An energy meter hangs on a 35 mm rail. Fixed hooks hold the upper lip; this part, sprung, holds the lower one. Millimetres from the centre line of the meter's 35.5 mm wide rail channel (x), mid-width (y) and the meter's back (z).

- Lower rail edge at x 17.25, lip between z 4 and 5. Pressing the meter on must push the part aside.
- Tunnel 17.4 wide, z 0 to 5 up to x 40.4, then z 0 to 3; the case ends at x 50.
- Lands at x 30 to 32.5 narrow it to 14.4. Beyond |y| 7.2, tabs fill z 0 to 2 at x 21 to 25, and z 0 to 1.4 at x 45.5 to 49.5.
- Spring 3.4 across, axis z 3, 15 long against a fixed post at x 37, 3.2 wide; 8 N at rest, 3.2 N/mm.
- Travel 2.5, pulled from outside with a 0.6 x 3.5 screwdriver.
- Goes in from the back, starting 7 short of its place, and stays in for good.
- 50,000 a year.

It slides under constant spring load and must snap in once, which suits acetal: low friction and tough snap arms. It is injection moulded, parted at its upper face.

The catch has a 45° ramp, so pressing the meter on moves it back. Its flat reaches 1.4 mm behind the lip, while a face above it presses on the rail's edge. Clearing the lip takes 1.85 mm of the 2.5 mm travel.

Ears 17 mm wide ride over the tabs and meet the lands after 2.5 mm. Two barbs on springy arms stop it the other way. Each arm is 1.1 mm thick and 11 mm long and bends 0.6 mm: 1.5 x 1.1 x 0.6 / 11² = 0.8% strain.

The spring's pocket runs on to x 47, so that the post has room while the part starts 7 mm short. The tail is only 2.6 mm thick, to pass the low end of the tunnel. It ends in a loop with a 5.5 mm wide slot for the blade.

CAD program (CadQuery, mm):

```python
"""Rail slider."""

import cadquery as cq

END = 50
THIN = 1.5
RIB_DRAFT = 0.5
CHANNEL, CHANNEL_H, LIP_SLOT = 17.75, 5, 1.2
CATCH_X, FACE_X, CATCH_Y, STROKE = 15.4, 16.8, 6.5, 2.5  # sprung catch, whose face presses on the rail's edge
SLIDER_Y, EAR_Y, EAR_Z, LOOP_X, LOOP_Y, PLAY = 7, 8.5, 2.2, 53.2, 5.5, 0.2
TAIL_X, TAIL_Z, TAIL_EAR_Z = 37.7, 2.8, 1.6  # the slider's tail is low, to pass the low end of the tunnel
LAND = (30, 32.5)  # stops the ears one way and the barbs the other
ARM_ROOT = 43.5
ARM_T = 1.1
SLIT_Y = 4.2
SPRING_X = 22
SPRING_Z = 3
SPRING_D = 3.4
BOTH = (-1, 1)


def both(half):
    return -half, half


def side(sign, *sizes):
    return [sign * size for size in sizes]


def block(x, y, z, draft=RIB_DRAFT, r=0):
    """A block that spans x and y at z[0] and narrows by its draft towards z[1]."""
    plane = cq.Plane((sum(x) / 2, sum(y) / 2, z[0]), (1, 0, 0), (0, 0, z[1] - z[0]))
    plan = cq.Sketch().rect(abs(x[1] - x[0]), abs(y[1] - y[0]))
    if r:
        plan = plan.vertices().fillet(r)
    return cq.Workplane(plane).placeSketch(plan).extrude(abs(z[1] - z[0]), taper=draft)


top, tail, catch = CHANNEL_H - PLAY, END - 0.4, CHANNEL_H - LIP_SLOT
nose = [(FACE_X, top), (FACE_X, catch), (CATCH_X, catch), (CATCH_X, catch - 0.7), (CHANNEL + 0.5, PLAY), (CHANNEL + 1, PLAY), (CHANNEL + 1, top)]
slider = (
    block((CHANNEL + 0.4, tail), both(SLIDER_Y), (top, PLAY))
    .cut(block((TAIL_X, END), both(EAR_Y), (top, TAIL_Z), draft=0))
    .union(block((ARM_ROOT, LOOP_X), both(LOOP_Y), (TAIL_Z, PLAY), r=1.5))
    .union(block((CHANNEL + 1.2, LAND[0] - STROKE), both(EAR_Y), (top, EAR_Z), draft=0))
    .union(block((ARM_ROOT, tail), both(EAR_Y), (TAIL_Z, TAIL_EAR_Z), draft=0))
    .union(cq.Workplane("XZ").polyline(nose).close().extrude(CATCH_Y, both=True))
    .cut(block((tail - 0.6, LOOP_X - THIN), both(LOOP_Y / 2), (PLAY, top), r=0.5))  # for the screwdriver
    .cut(block((SPRING_X, ARM_ROOT + 3.5), both(SPRING_D / 2 + PLAY), (top, SPRING_Z - SPRING_D / 2 - 0.1)))
)
for sy in BOTH:
    slider = slider.cut(block((CHANNEL + 1.2, LAND[0] - 0.5), side(sy, 3.3, SLIDER_Y - THIN), (top, EAR_Z - 0.6)))
    # Springy arm with its barb
    slider = slider.cut(block((LAND[1] - THIN, ARM_ROOT), side(sy, SLIT_Y, SLIDER_Y - ARM_T), (PLAY, top)))
    slider = slider.cut(block((LAND[1] - THIN, LAND[1]), side(sy, SLIT_Y, EAR_Y), (PLAY, top)))
    barb = [(LAND[1], SLIDER_Y - 0.5), (LAND[1], SLIDER_Y + 0.8), (LAND[1] + 0.6, SLIDER_Y + 0.8), (LAND[1] + 3, SLIDER_Y - 0.5)]
    slider = slider.union(
        cq.Workplane("XY", origin=(0, 0, EAR_Z))
        .polyline([(x, sy * y) for x, y in barb])
        .close()
        .extrude(top - EAR_Z)
    )

result = slider
```
